Owners of a 1/10 crawler change tyres at home, so its wheel comes apart, and this is the outer half, the one that is driven; the truck has four, which makes 20,000 a year. With z outward from the tyre's middle, it sits on a 12 mm hex from z = -5 to 1 under an M4 nut that seats at z = 4, meets a back ring at z = -1 on six M2 screws at a radius of 19.5 mm, and holds a 1.9 inch tyre, whose bead seats on 48.3 mm and is pressed outward by a loose ring ending at z = 12, the bead being 2.6 mm thick when free. The axle's gear case fills the wheel up to z = -6.8, a jammed wheel takes 5.8 N m through the hex, and rocks scrape the face.

The bead must hold without glue. A lip 56 mm across starts at z = 14, so the 2.6 mm bead is squeezed into the 2 mm between it and the loose ring when the six screws draw the halves together.

The part is injection moulded in PA6-GF30, which resists scraping and needs no machining at 20,000 a year. Its tool parts at the lip.

The hex pocket is 5 mm deep, so nearly the whole hex drives. A 3 mm web in front of it takes the nut, which sits in a 10.6 mm recess, level with the spokes' face.

Six spokes, 3.4 mm thick, join the hub to a barrel with a wall of about 1.7 mm. Behind each spoke, a pillar merged with the barrel holds one M2 thread-forming screw in a 1.6 mm hole. Nothing reaches further inward than z = -4, which leaves the gear case free. Small moulded wheel nuts decorate the face.

The part in CadQuery (millimetres):

```python
"""Rim."""

from math import sqrt
import cadquery as cq

DRAFT, SEAT_DRAFT = 1, 0.6  # degrees: on mouldings, and on their faces that something bears on
MOULD_PLAY = 0.2
PILOT = {2: 1.6, 2.5: 2.0, 3: 2.4}  # holes in plastic, in which the screws form their thread
RIM_SEAT, RIM_LIP, RIM_W = 48.3, 56, 32  # 1.9 inch rim
BEAD_OUT = 14
RIM_SPLIT, SPOKES, RIM_BOLT_R = -1, 6, 19.5
HEX, HEX_W, HEX_FACE, RIM_WEB = 12, 6, 1, 3  # 12 mm wheel hex; its outer face from the wheel's middle


def level(z):
    return cq.Workplane("XY", origin=(0, 0, z))


def turned(body, angle):
    return body.rotate((0, 0, 0), (0, 0, 1), angle)


BARREL_R = 22.3
SPOKE_FACE = 9
SPOKE_BACK = 5.6

seat, lip, hex_end = RIM_SEAT / 2, RIM_LIP / 2, HEX_FACE - HEX_W + 1
rim = (
    cq.Workplane("XZ")
    .polyline([
        (0, hex_end), (8.6, hex_end), (8.9, SPOKE_BACK), (BARREL_R - 0.2, SPOKE_BACK),
        (BARREL_R, RIM_SPLIT), (seat - 0.2, RIM_SPLIT), (seat, BEAD_OUT), (lip, BEAD_OUT),
        (lip, RIM_W / 2 - 0.4), (lip - 0.5, RIM_W / 2), (26, RIM_W / 2), (25.8, RIM_W / 2 - 0.5),
        (25, RIM_W / 2 - 0.5), (24.8, RIM_W / 2), (BARREL_R + 0.4, RIM_W / 2),
        (BARREL_R - 0.2, SPOKE_FACE), (0, SPOKE_FACE),
    ])
    .close()
    .revolve(360, (0, 0, 0), (0, 1, 0))
)

outline = (
    cq.Sketch()
    .polygon([(8.2, 0), (21.2, -8.2), (21.6, 0), (21.2, 8.2), (8.2, 0)])
    .vertices("<X").fillet(1.5)
    .reset()
    .vertices(">Y or <Y").fillet(1.2)
    .reset()
)
window = (
    level(SPOKE_FACE + 0.01)
    .placeSketch(outline)
    .extrude(SPOKE_BACK - 0.5 - (SPOKE_FACE + 0.01), taper=DRAFT)
    .intersect(level(0).circle(BARREL_R - 0.4).extrude(12))
)
for k in range(SPOKES):
    rim = rim.cut(turned(window, 360 / SPOKES * (k + 0.5)))

pillar = (
    level(SPOKE_FACE - 2)
    .moveTo(BARREL_R + 0.8, -2.5)
    .lineTo(BARREL_R + 0.8, 2.5)
    .lineTo(RIM_BOLT_R, 2.5)
    .threePointArc((RIM_BOLT_R - 2.5, 0), (RIM_BOLT_R, -2.5))
    .close()
    .extrude(RIM_SPLIT - (SPOKE_FACE - 2), taper=SEAT_DRAFT)
)
for k in range(SPOKES):
    rim = rim.union(turned(pillar, 360 / SPOKES * k))

rim = rim.union(level(SPOKE_FACE).polarArray(RIM_BOLT_R, 0, 360, SPOKES).circle(2.2).extrude(1))
rim = rim.union(level(SPOKE_FACE).polarArray(7.6, 0, 360, SPOKES).polygon(6, 2 * 2.4 / sqrt(3)).extrude(1.3))  # moulded wheel nuts

rim = (
    rim
    .cut(level(hex_end).polygon(6, 2 * (HEX + MOULD_PLAY) / sqrt(3)).extrude(HEX_FACE - hex_end, taper=SEAT_DRAFT))
    .cut(level(HEX_FACE + RIM_WEB).circle(10.6 / 2).extrude(SPOKE_FACE - HEX_FACE - RIM_WEB))
    .cut(level(HEX_FACE).circle((4 + MOULD_PLAY) / 2).extrude(SPOKE_FACE - HEX_FACE))
    .cut(level(RIM_SPLIT).polarArray(RIM_BOLT_R, 0, 360, SPOKES).circle(PILOT[2] / 2).extrude(7))
    .cut(level(SPOKE_FACE - 2).polarArray(RIM_BOLT_R, 0, 360, SPOKES).circle(1).extrude(3))
)

result = rim
```
